- Closes a drone's battery case for good: a user must not reach the cell.
- Datum: the case's rim, z 0; y 0 at its front end, negative to the rear.
- Case: ABS, 29.1 wide, 84.5 long, the last 3.7 mm 32 wide; rim 1.1 thick.
- The pack slides under a deck at z 1.3.
- Front wall notches, open at the top: 8.4 wide at x −8 over a USB socket, 9.7 wide at x 8 over a receptacle whose top is at z −0.4.
- Circuit board: top at z −6.4, 26.4 wide, y −1.25 to −18.25. It lies loose on ledges. Its charger gives off 0.4 W and has a lamp to be seen.
- A latch tongue in the case's floor ends at y −81.9, top at z −14.05. It may rise 2.6 mm there; more would touch the cell, which starts at y −79.7.
- 100,000 a year.

A permanent joint without screws points to ultrasonic welding, so the lid is moulded in ABS like the case. A pointed ridge 0.5 mm wide and 0.35 mm high runs round the underside over the middle of the rim. It melts into a seam of about 0.1 mm. It is left out where the wall is notched.

With the seam, the 1.0 mm plate tops out at z 1.1, 0.2 mm under the deck.

The other jobs hang below the plate as ribs. Two close the notches above the sockets. Two end 0.15 mm above the board and keep it on its ledges. One long rib at the rear stops the latch after 2.6 mm; it stands 1 mm behind the cell. Three slots over the board let out heat and show the charging lamp.

The model, in CadQuery:

```python
"""Battery lid. Its energy director is drawn as moulded, and reaches into the case's rim by what melts. Here the case's rim lies at z 22.7 and its front end at y 25.5."""

import math
import cadquery as cq

WALL, THIN = 1.1, 1.0  # walls of the drone's body and of the battery case; this lid's plate
DRAFT = 0.012  # 0.7 degrees
BELLY_Z = 6
DECK_Z = 24
TAIL_Y = -55
VENT_COLUMNS = (-9, -4.5, 0, 4.5, 9)
VENT = (1.8, 9)
PACK_END, PACK_END_W, PACK_FRONT, PACK_W = -59, 32, 25.5, 29.1
PACK_Z, LID_Z = BELLY_Z + WALL + 0.15, DECK_Z - 0.2 - THIN
WELD_RIDGE = (0.5, 0.06, 0.35)
LATCH_ROOT = -33
LATCH_TIP = -56.4
LATCH_T = 1.4
LATCH_LIFT = 6.3
PACK_BOARD, PACK_BOARD_Y, PACK_BOARD_Z, USB_X = (26.4, 17, 0.8), 15.75, 15.5, -8
PACK_BOARD_TOP = PACK_BOARD_Z + PACK_BOARD[2]
INLET_X = 8
RECEPTACLE = (9.6, 7, 6)


def stack(*levels):
    """The pack's outline at several (height, inset) levels, with straight flanks between them."""
    return cq.Workplane(obj=cq.Solid.makeLoft([pack_outline(z, by).val() for z, by in levels], True))


def rib(a, b, root, tip, thickness=THIN):
    """A rib along x or y from a to b, that thick at its tip."""
    draft = 2 * DRAFT * abs(tip - root)
    length, width = (abs(q - p) or thickness + draft for p, q in zip(a, b))
    return (
        cq.Workplane("XY", origin=((a[0] + b[0]) / 2, (a[1] + b[1]) / 2, root))
        .rect(length, width)
        .workplane(offset=tip - root)
        .rect(length - draft, width - draft)
        .loft(ruled=True)
    )


def pack_outline(z, by=0.0):
    tail, step, front = PACK_END + by, TAIL_Y - 0.3 - by, PACK_FRONT - by
    wide, narrow = PACK_END_W / 2 - by, PACK_W / 2 - by
    tail_r, front_r = 1.3 - by, 1.6 - by
    return (
        cq.Workplane("XY", origin=(0, 0, z))
        .moveTo(-wide + tail_r, tail)
        .lineTo(wide - tail_r, tail)
        .tangentArcPoint((wide, tail + tail_r), relative=False)
        .lineTo(wide, step)
        .lineTo(narrow, step)
        .lineTo(narrow, front - front_r)
        .tangentArcPoint((narrow - front_r, front), relative=False)
        .lineTo(-narrow + front_r, front)
        .tangentArcPoint((-narrow, front - front_r), relative=False)
        .lineTo(-narrow, step)
        .lineTo(-wide, step)
        .lineTo(-wide, tail + tail_r)
        .tangentArcPoint((-wide + tail_r, tail), relative=False)
        .close()
    )


def pack_notch(x, width, below):
    """It takes a USB Micro-B socket or the blade receptacle."""
    bottom = PACK_BOARD_TOP - below
    return (
        cq.Workplane("XY", origin=(x, PACK_FRONT, bottom))
        .rect(width, 4)
        .workplane(offset=LID_Z - bottom)
        .rect(width + 0.6, 4.6)
        .loft(ruled=True)
    )


stop_z = PACK_Z + LATCH_T + (LATCH_ROOT - LATCH_TIP) * math.tan(math.radians(LATCH_LIFT))
root, tip, height = WELD_RIDGE
outer, inner = (stack((LID_Z, (WALL + way * root) / 2), (LID_Z - height, (WALL + way * tip) / 2)) for way in (-1, 1))
ridge = (
    outer.cut(inner)
    .cut(pack_notch(USB_X, 8.4, 0.4))
    .cut(pack_notch(INLET_X, RECEPTACLE[0] + 0.1, 0.15))
)
lid = stack((LID_Z, 0), (LID_Z + THIN - 0.4, 0), (LID_Z + THIN, 0.4)).union(ridge)

# tongues that set it in the case, close the notches and keep the board down
board_rib = rib((PACK_BOARD[0] / 2 - 2, PACK_BOARD_Y - 7.4), (PACK_BOARD[0] / 2 + 0.1, PACK_BOARD_Y - 7.4), LID_Z, PACK_BOARD_TOP + 0.15)
lid = (
    lid.union(rib((-PACK_END_W / 2 + 1.25, PACK_END + 1.75), (PACK_END_W / 2 - 1.25, PACK_END + 1.75), LID_Z, LID_Z - 1.5))
    .union(rib((USB_X - 4.2, PACK_FRONT - 0.6), (USB_X + 4.2, PACK_FRONT - 0.6), LID_Z, PACK_BOARD_TOP + 3.2, 0.95))
    .union(rib((INLET_X - 4.8, PACK_FRONT - 0.6), (INLET_X + 4.8, PACK_FRONT - 0.6), LID_Z, PACK_BOARD_TOP + RECEPTACLE[2] + 0.15, 0.95))
    .union(board_rib)
    .union(board_rib.mirror("YZ"))
    .union(rib((0, PACK_END + 1.6), (0, LATCH_TIP + 1.2), LID_Z, stop_z, 1.3))  # stops the latch short of the cell
)

# air for the charger, and a sight of its lamp
vents = (
    cq.Workplane("XY", origin=(0, 0, LID_Z))
    .pushPoints([(x, PACK_BOARD_Y + 1.5) for x in VENT_COLUMNS[:3]])
    .slot2D(VENT[1], VENT[0], 90)
    .extrude(THIN)
)

result = lid.cut(vents)
```
